The front frame of a dresser's lower case needs its left upright. It closes the front from the case's outer face, x = 0, to the door and drawer opening at x = 64 mm. It runs from 3 mm above the floor to the worktop's underside at 845.

Behind it stands an 18 mm side panel, with 8 mm dowels at x = 9 and heights 170, 480 and 760. Three rails, 22 mm thick and flush in front, meet its inner edge: heights 46 to 126 (dowels at 66 and 106), 678 to 706 (692) and 806 to 845 (815.75 and 835.25).

A door of about 3.5 kg hangs on two hinges, whose 6 mm threaded shanks enter the face by 18 mm at x = 49.5, heights 220 and 568. Its weight pulls on the upper shank with about 27 N. Kitchen air, dry to damp. Make 200 a year.

A plain strip of pine does this job. At 64 mm wide it moves well under 1 mm with the seasons, and it holds a screw thread better than the edge layers of a board. It is 22 mm thick, so it finishes flush with the rails on both faces.

It is sawn to size and all its holes are bored in a jig. Dowel holes are 8 mm across and 16 mm deep, a little over half a 30 mm dowel. Those from the back leave 6 mm of wood under the painted face. The rail dowels lie on the middle of the thickness.

The hinge shanks go into 4.2 mm pilots, 19 mm deep, which gives them 18 mm of thread and leaves 3 mm behind. The holes lie 14.5 mm from the opening's edge, so there is solid wood all round the thread.

The model, in FreeCAD:

```python
"""Base stile left."""

import FreeCAD as App
import Part
from FreeCAD import Vector

BOARD, FRAME_T = 18, 22  # plywood; solid frames
DOWEL_D = 8
DOWEL_HOLE = 16
PILOT = {2.5: 1.8, 3: 2.1, 3.5: 2.5, 4: 2.8, 6: 4.2}  # drill for each wood thread
PITCH = 562
DOOR_W = 534
LAP = 8
OPEN_W = DOOR_W - 2 * LAP
FRAME_SPAN = 2 * PITCH + OPEN_W
GLIDE_H = 3
TOP_Z = 870
TOP_T = 25
BASE_W = 1770
FOOT, HEAD = GLIDE_H, TOP_Z - TOP_T
DOOR_Z, DOOR_H = 118, 568
HINGE_IN = 110
DOWEL_Z = (170, 480, 760)
DRAWER_Z, DRAWER_H, APRON_Z = 706, 100, 46  # drawer openings; lower edge of the base's frame
BOTTOM_RAIL = APRON_Z, DOOR_Z + LAP
TOP_RAIL = DRAWER_Z + DRAWER_H, HEAD
DRAWER_RAIL = DOOR_Z + DOOR_H - LAP, DRAWER_Z
HINGE_OUT = 6.5
SHANK_D = 6
SHANK_IN = 18
SHANK_Z = 8


def about(middle, size):
    return middle - size / 2, middle + size / 2


def rail_dowels(low, high):
    return about((low + high) / 2, (high - low) / 2) if high - low > 4 * DOWEL_D else [(low + high) / 2]


hinges = HINGE_IN, DOOR_H - HINGE_IN

width = (BASE_W - FRAME_SPAN) / 2
rails = [BOTTOM_RAIL, TOP_RAIL, DRAWER_RAIL]

stile = Part.makeBox(width, FRAME_T, HEAD - FOOT, Vector(0, 0, FOOT))

holes = [
    Part.makeCylinder(DOWEL_D / 2, DOWEL_HOLE, Vector(BOARD / 2, FRAME_T, z), Vector(0, -1, 0))
    for z in DOWEL_Z
]
holes += [
    Part.makeCylinder(DOWEL_D / 2, DOWEL_HOLE, Vector(width, FRAME_T / 2, z), Vector(-1, 0, 0))
    for rail in rails
    for z in rail_dowels(*rail)
]
holes += [
    Part.makeCylinder(
        PILOT[SHANK_D] / 2,
        SHANK_IN + 1,
        Vector(width - LAP - HINGE_OUT, 0, DOOR_Z + z - SHANK_Z),
        Vector(0, 1, 0),
    )
    for z in hinges
]

result = stile.cut(holes)
Part.show(result)
```
